Inside the drum at a robot's elbow a disc is needed that joins three things: the drum, the reducer that turns the forearm, and a fixed shaft on the opposite side.

- Drum: 259.6 mm inside, to be welded to the disc.
- Reducer output: face 226 across, with a boss 100 in diameter and 10 high; twelve M16 threads, 30 deep, on a 190 circle.
- Shaft: flange 150 across with a 100 mm spigot, 10 long; six M10 screws on a 126 circle, reaching 21 mm past the flange.
- The shaft's seat lies 32.1 mm from the reducer's.
- Shaft and reducer must share one axis, and the shaft must come off without loosening the reducer.
- Torque: 10,500 N m at peak, reversing.
- Quantity: 120 a year.

Welding pulls a disc out of true, so both seats are made afterwards. The blank is a plasma-cut S355 disc, 38.1 mm thick. Once welded it is faced 3 mm deep on each side, to 230 mm for the reducer and 154 mm for the shaft, which leaves the 32.1 mm.

One 100 mm bore runs right through. The reducer's boss enters from one end and the shaft's spigot from the other, so a single cut puts both on one axis.

Twelve 17.5 mm holes take the M16 screws. At about 130 kN each and a friction of 0.15 they hold 12 × 130 × 0.15 × 0.095 = 22 kN m, twice the peak. Their heads sit outside the shaft's flange with 8 mm to spare, so the shaft comes off alone. Its M10 threads are blind, 27 mm deep, which keeps 5 mm of metal between them and the reducer's face.

The model, in build123d:

```python
"""Forearm bulkhead."""

from math import cos, radians, sin
from types import SimpleNamespace as Sizes
from build123d import *

T13 = 12.7
T38 = 38.1
CLEAR = {3: 3.4, 4: 4.5, 5: 5.5, 6: 6.6, 8: 9, 10: 11, 12: 13.5, 16: 17.5, 20: 22}  # screw holes
LEAD = 0.8
SKIM = 3


def ring(d, n, start=0.0):
    return [(d / 2 * cos(radians(start + 360 * k / n)), d / 2 * sin(radians(start + 360 * k / n))) for k in range(n)]


LARGE = Sizes(frame=180, flange=18, spigot=114.3, spigot_h=3, screw=12, screws=ring(200, 4, 45), notch=31, cap=100, cap_h=45, rear=70, stator=150, rotor=105,
              shaft=35, shaft_l=65, key=(10, 8, 50), key_depth=5, end_screw=8, sleeve=60, sleeve_from=4, stem=32, stem_to=143, socket=40)
INPUT_PILOT = 160
INPUT_PILOT_H = 18
ELBOW_UNIT = Sizes(flange=305, flange_t=28, body=250, body_to=108, out=226, out_from=30, height=120, boss=100, boss_h=10, ratio=201,
                   pilot=INPUT_PILOT, pilot_h=INPUT_PILOT_H, inlet=70, motor=LARGE, case_screw=12, case_screws=ring(280, 16, 11.25), case_depth=24,
                   out_screw=16, out_screws=ring(190, 12), out_depth=30)
SEAT_ROOM, SEAT_T = 4, T38 - 2 * SKIM  # a seat is so much wider than what sits on it; between the two seats of a disc
FORE_DRUM_D = 285
FORE_DRUM_WALL = T13
STUB_SCREWS, STUB_THREAD = ring(126, 6), 27
STUB_FLANGE = 150


def section(profile):
    """The half section of a round piece, from (diameter, z) points."""
    with BuildSketch(Plane.XZ) as half:
        Polygon(*[(d / 2, z) for d, z in profile], align=None)
    return half.sketch


def holes(points, d, z=0.0, depth=None):
    """Holes along z: through, or blind from the face at z."""
    with Locations(*[(x, y, z) for x, y in points]):
        Hole(d / 2, depth)


def bore_profile(d, length):
    """A bore with a lead-in at each end, from the top down."""
    return [(d + 2 * LEAD, length), (d, length - LEAD), (d, LEAD), (d + 2 * LEAD, 0)]


def seated_disc(d, bore, seat, back_seat):
    """A disc with a seat sunk into each side; z = 0 is the first."""
    with BuildPart() as disc:
        revolve(section([(back_seat, -SEAT_T), (back_seat, SKIM - T38), (d, SKIM - T38), (d, SKIM), (seat, SKIM), (seat, 0),
                         *[(b, z - SEAT_T) for b, z in bore_profile(bore, SEAT_T)]]), Axis.Z)
    return disc.part


with BuildPart() as disc:
    add(seated_disc(FORE_DRUM_D - 2 * FORE_DRUM_WALL, ELBOW_UNIT.boss, ELBOW_UNIT.out + SEAT_ROOM, STUB_FLANGE + SEAT_ROOM))
    holes(ELBOW_UNIT.out_screws, CLEAR[ELBOW_UNIT.out_screw])
    holes(STUB_SCREWS, 10, -SEAT_T, STUB_THREAD)

result = disc.part
```
